Each claw finger has two side plates joined at the end by a steel biting bar. Tips on the outside of the plates widen the bite and tie bar and plate together. They wear and must be replaceable.

x runs along the hand from the wrist axis; y is the distance from the line where the jaws meet.

- Bar: x 235 to 245, y 7 to 19, its end flush with the plate's outer face, with an M4 thread at (240, 14). Its biting face at y 7 has four grooves, 2.5 apart and 1 deep, the first at x 236.25.
- Plate: M4 threads at (232, 27) and (222, 43). Its gripping flank falls at 45 degrees from (200, 42.4) to (229, 13); don't stand in front of it.

Each finger bites with about 122 N. 100 a year.

I make the tip a flat plate of 6 mm 5052. The laser cuts the teeth together with the outline, so a worn tip costs little to replace. Two tips widen the bite by 12 mm.

The teeth repeat the bar's four grooves, so bar and tips bite as one line. Behind them the edge climbs from (235, 7) to (209, 39). It stays behind the plate's 45 degree flank, so round objects rest on the plates. The teeth begin at x 235, 6 mm farther out than that flank ends.

Three 4.5 mm holes take M4 screws, two into the plate and one into the bar. That third screw is what ties the bar to the finger. It leaves 2.75 mm of metal to the front edge, which is enough because the steel bar shares the 122 N.

Two of the outer corners have 10 mm radii, so that the tip catches less. It is tumbled and left bare.

CAD program (build123d, mm):

```python
"""Finger tip."""

from functools import cache
from build123d import *

CLEAR = {3: 3.4, 4: 4.5, 5: 5.5, 6: 6.6, 8: 9, 10: 11}  # ISO 273 medium
GRIP_X = 200
FINGER_T = 6
TIP_SCREWS = [(232, 27), (222, 43)]
BITE_X, BITE_Y, BITE_SCREW = (235, 245), (7, 19), (240, 14)  # section of the jaw bar between each finger's tips
SERRATION, SERRATION_DEPTH = 2.5, 1
GROOVES = [BITE_X[0] + SERRATION * (k + 0.5) for k in range(4)]


def holes(d, spots):
    with Locations(*spots):
        Circle(d / 2, mode=Mode.SUBTRACT)


def outline(*corners, broken=False):
    """A polygon; a third number at a corner is its radius, or its chamfer if broken."""
    spots = [c[:2] for c in corners]
    if sum(a[0] * b[1] - a[1] * b[0] for a, b in zip(spots, spots[1:] + spots[:1])) < 0:
        spots.reverse()
    with BuildSketch() as shape:
        Polygon(*spots, align=None)
        for x, y, size in [c for c in corners if len(c) > 2]:
            (chamfer if broken else fillet)(shape.vertices().sort_by_distance((x, y, 0))[0], size)
    return shape.sketch


SERRATED = [(BITE_X[0], BITE_Y[0]), *[(x + k * SERRATION_DEPTH, BITE_Y[0] + SERRATION_DEPTH * (k == 0)) for x in GROOVES for k in (-1, 0, 1)], (BITE_X[1], BITE_Y[0])]


@cache
def make_finger_tip():
    """Its teeth begin beyond the end of the plate's gripping flank."""
    with BuildPart() as tip:
        with BuildSketch():
            add(outline(*SERRATED, (BITE_X[1], BITE_Y[1], 10), (GRIP_X + 37, 47, 10), (GRIP_X + 22, 60, 2), (GRIP_X + 9, 39, 2)))
            holes(CLEAR[4], [*TIP_SCREWS, BITE_SCREW])
        extrude(amount=FINGER_T)
    return tip.part


result = make_finger_tip()
```
